Two gear stages of a small robot's motor drive meet in this part, which turns freely on a fixed 2 mm steel pin at about 550 rpm. Heights along the pin start at the motor's axis, which crosses it.

Both mating gears are acetal and turn about an axis 12.95 mm away. The driver has 12 teeth of module 0.6, shifted +0.25, from 2.7 to 6.85 mm, and must turn 2.58 times as fast. The driven gear has 22 teeth of module 0.8, shifted −0.1, from 6.8 to 11.5 mm, and must turn 2.2 times slower. The part carries up to 0.114 N·m.

It runs between a 4.4 mm boss at 11.2 mm and a 5 mm washer at −2.5 mm, and also keeps that washer in place, and with it the crown gear underneath, which the motor's pinion drives. The motor's shaft, with a pinion 6.3 mm across, ends 3.45 mm from the pin's axis, and the motor's face is 10.45 mm from it. Greased, indoors; 100,000 a year.

Both neighbours are acetal, so this gear is PA6, moulded in one piece so that the torque passes from wheel to pinion without a joint.

The ratios give a 31-tooth wheel and a 10-tooth pinion. The pinion is the harder case: 0.114 N·m at 4 mm radius is 28 N, on 4.25 mm of shared face. With a form factor of 0.35 that is about 24 MPa, against some 40 MPa yield for moist nylon. Its teeth are shifted by +0.3 for thicker roots, and every root is one full round.

The wheel is 2.8 mm thick and 19.7 mm across, which leaves 0.6 mm to the motor's face. Both sides are dished to a 1.4 mm web.

A sleeve 3.8 mm across reaches down past the motor's pinion to the washer, with about 1.5 mm of air to the motor's shaft. End float is 0.15 mm at each end, and the bore has 0.12 mm of play. The gate sits in a dimple 0.6 mm deep, outside the boss.

The model, in CadQuery:

```python
"""Cluster gear."""

import cadquery as cq
from math import acos, cos, pi, radians, sin, tan


class Form:
    def __init__(self, module, teeth, shift, addendum, dedendum, full_round=False):
        self.module, self.teeth, self.shift = module, teeth, shift
        self.addendum, self.dedendum, self.full_round = addendum, dedendum, full_round


rib_draft = 0.6
root_radius = 0.4
running_play, end_play = 0.12, 0.15
pressure_angle = 20
backlash = 0.1
cluster_wheel_form = Form(0.6, 31, -0.15, 1.05, 1.3, full_round=True)
cluster_pinion_form = Form(0.8, 10, 0.3, 1, 1.3, full_round=True)
pin_d = 2
base_boss_z = 11.2
pin_washer = (2.2, 5, 0.3)
wheel_face, web, rim, dish_slope = 2.8, 1.4, 1.5, 75
gate_room = 0.6
gate_dimple_d = 1.4
pinion_gate_r = 2.65
cluster_wheel_z = 3.6
cluster_sleeve_d = 3.8
crown_hub_z = -2.8


def turned(points):
    """A solid of revolution about z from (radius, z) corners."""
    return cq.Workplane("XZ").polyline(points).close().revolve(360, (0, 0), (0, 1))


def taper(length):
    """What the draft of a rib, boss or core pin comes to over this length."""
    return length * tan(radians(rib_draft))


def bore(d, z0, z1, mouth=0.2):
    """A parallel through bore with a lead-in at both ends."""
    r = d / 2
    return turned([(0, z0), (r + mouth, z0), (r, z0 + mouth), (r, z1 - mouth), (r + mouth, z1), (0, z1)])


def involute(angle):
    return tan(angle) - angle


def half_tooth(form, radius):
    """Half the angle that a tooth spans at this radius, backlash taken off."""
    alpha, pitch_r = radians(pressure_angle), form.module * form.teeth / 2
    thickness = form.module * (pi / 2 + 2 * form.shift * tan(alpha)) - backlash / 2
    return thickness / (2 * pitch_r) + involute(alpha) - involute(acos(min(1, pitch_r * cos(alpha) / radius)))


def root_of(form):
    return form.module * (form.teeth / 2 - form.dedendum + form.shift)


def spur(form, z, phase=0.0):
    """Involute teeth with rounded roots at height z; phase 0 puts a tooth on +x, 0.5 a gap."""
    teeth = form.teeth
    tip_r, root_r = form.module * (teeth / 2 + form.addendum + form.shift), root_of(form)
    half_gap = pi / teeth - half_tooth(form, root_r)
    foot_r = root_r * cos(half_gap) / (1 - sin(half_gap)) if form.full_round else root_r + form.module / 4
    radii = [foot_r + (tip_r - foot_r) * k / 5 for k in range(6)]
    wheel = cq.Workplane("XY", origin=(0, 0, z))
    for n in range(teeth):
        def at(r, turn):
            angle = 2 * pi * (n + phase) / teeth + turn
            return r * cos(angle), r * sin(angle)
        rising = [at(r, -half_tooth(form, r)) for r in radii]
        falling = [at(r, half_tooth(form, r)) for r in reversed(radii)]
        wheel = (
            wheel.spline(rising)
            .threePointArc(at(tip_r, 0), falling[0])
            .spline(falling)
            .threePointArc(at(root_r, pi / teeth), at(foot_r, 2 * pi / teeth - half_tooth(form, foot_r)))
        )
    return wheel.wire()


def spur_wheel(form, z, face, hub_d, web_z, web_thickness, phase):
    """A wheel, dished on both sides to its web."""
    inner_r, outer_r = hub_d / 2, root_of(form) - rim
    wheel = spur(form, z, phase).extrude(face)
    for side_z, floor_z, floor in ((z, web_z, ">Z"), (z + face, web_z + web_thickness, "<Z")):
        slope = abs(floor_z - side_z) / tan(radians(dish_slope))
        dish = turned([(inner_r, side_z), (outer_r, side_z), (outer_r - slope, floor_z), (inner_r + slope, floor_z)])
        wheel = wheel.cut(dish.faces(floor).edges().fillet(root_radius))
    return wheel


top_z, bottom_z, web_z = base_boss_z - end_play, crown_hub_z + pin_washer[2] + end_play, cluster_wheel_z + (wheel_face - web) / 2
gear = spur_wheel(cluster_wheel_form, cluster_wheel_z, wheel_face, pin_washer[1], web_z, web, 0)
gear = gear.union(spur(cluster_pinion_form, web_z).extrude(top_z - web_z))
# The sleeve spans the motor's axis and keeps the crown gear at its distance
sleeve_r = cluster_sleeve_d / 2
gear = gear.union(turned([
    (0, bottom_z),
    (sleeve_r - taper(cluster_wheel_z - bottom_z), bottom_z),
    (sleeve_r, cluster_wheel_z),
    (0, cluster_wheel_z),
]))
gear = gear.cut(bore(pin_d + running_play, bottom_z, top_z, 0.1))
gear = gear.cut(
    cq.Workplane("XY", origin=(pinion_gate_r, 0, top_z)).circle(gate_dimple_d / 2).extrude(-gate_room)
)

result = gear
```
